- Joins the plus end of one AA cell to the minus end of its neighbour in a toy's battery bay.
- Datum: the bay's floor, and the middle between the two cells. Cell axes lie 7.5 mm to either side and 7.3 mm above the floor.
- It stands against the bay's end wall. A spring, 4.6 mm across, is soldered to it at the minus cell.
- Two ribs flank the plus cell's axis, 6.5 mm apart, each 1.05 mm thick and 9 mm high. They stand 1.1 mm out from the end wall.
- The plus cell is on the left in one place and on the right in the other; one part must serve both.
- The floor is 1.6 mm thick, with a slot of 4.0 × 0.75 mm at the middle, against the end wall. The part is held through it.
- 0.6 A running; dry rooms.
- 200,000 a year.

The bridge has to carry 0.6 A past a rib that stands between its two cells. I stamp it from 0.5 mm DC01 strip and nickel-plate it, so that it takes solder and doesn't rust.

Two pads, 6 mm wide and 12 mm high, cover the cell axes. A band joins them only from 9.4 mm up, which clears the 9 mm rib by 0.4 mm. The band is 2.6 mm high; over the 9 mm between the pads it has about 1 milliohm, a loss of less than 1 mV.

A tang, 3.6 mm wide, runs down the middle, through the floor's slot, and is bent over underneath with an inside radius of 0.25 mm. That holds the bridge without a screw. The gaps beside the tang are 2.7 mm wide on both sides, so the blank is symmetrical and fits with the plus cell on either hand. Its corners are rounded by 0.5 mm.

The part in CadQuery (millimetres):

```python
"""Cell bridge. x runs from the middle between the cells, y up from the bay's floor, z out from its end wall."""

from math import pi
import cadquery as cq

WALL = 1.6
CELL_PITCH = 15
CONTACT_T, CONTACT_H, CONTACT_W = 0.5, 12, 6
KEY_H = 9
TAG_W = 3.6
TANG_L = 4.5
TAG_BEND = 0.25


def flipped(points):
    return [(-u, *rest) for u, *rest in points]


def whole(points):
    """A symmetric outline from its half."""
    return [*points, *flipped([p for p in points if p[0]])[::-1]]


start, radius = TAG_BEND - WALL, TAG_BEND + CONTACT_T
allowance = (radius - CONTACT_T / 2) * pi / 2

BRIDGE = whole([(TAG_W / 2, start), (TAG_W / 2, KEY_H + 0.4), ((CELL_PITCH - CONTACT_W) / 2, KEY_H + 0.4), ((CELL_PITCH - CONTACT_W) / 2, 0),
    ((CELL_PITCH + CONTACT_W) / 2, 0), ((CELL_PITCH + CONTACT_W) / 2, CONTACT_H)])  # it steps over the rib between the two cells, on either hand

strip = (
    cq.Workplane("XY")
    .polyline(BRIDGE).close()
    .extrude(CONTACT_T)
    .edges("|Z").filter(lambda e: e.Center().y > start + 0.01)
    .fillet(CONTACT_T)
)
bend = (
    cq.Workplane("XZ", origin=(0, start, 0))
    .center(0, CONTACT_T / 2)
    .rect(TAG_W, CONTACT_T)
    .revolve(90, (0, radius - CONTACT_T / 2), (-1, radius - CONTACT_T / 2))
)
tip = (
    cq.Workplane("XY", origin=(0, start - radius, radius))
    .box(TAG_W, CONTACT_T, TANG_L + start - allowance, centered=(True, False, False))
    .edges("|Y and >Z")
    .fillet(CONTACT_T)
)

result = strip.union(bend).union(tip)
```
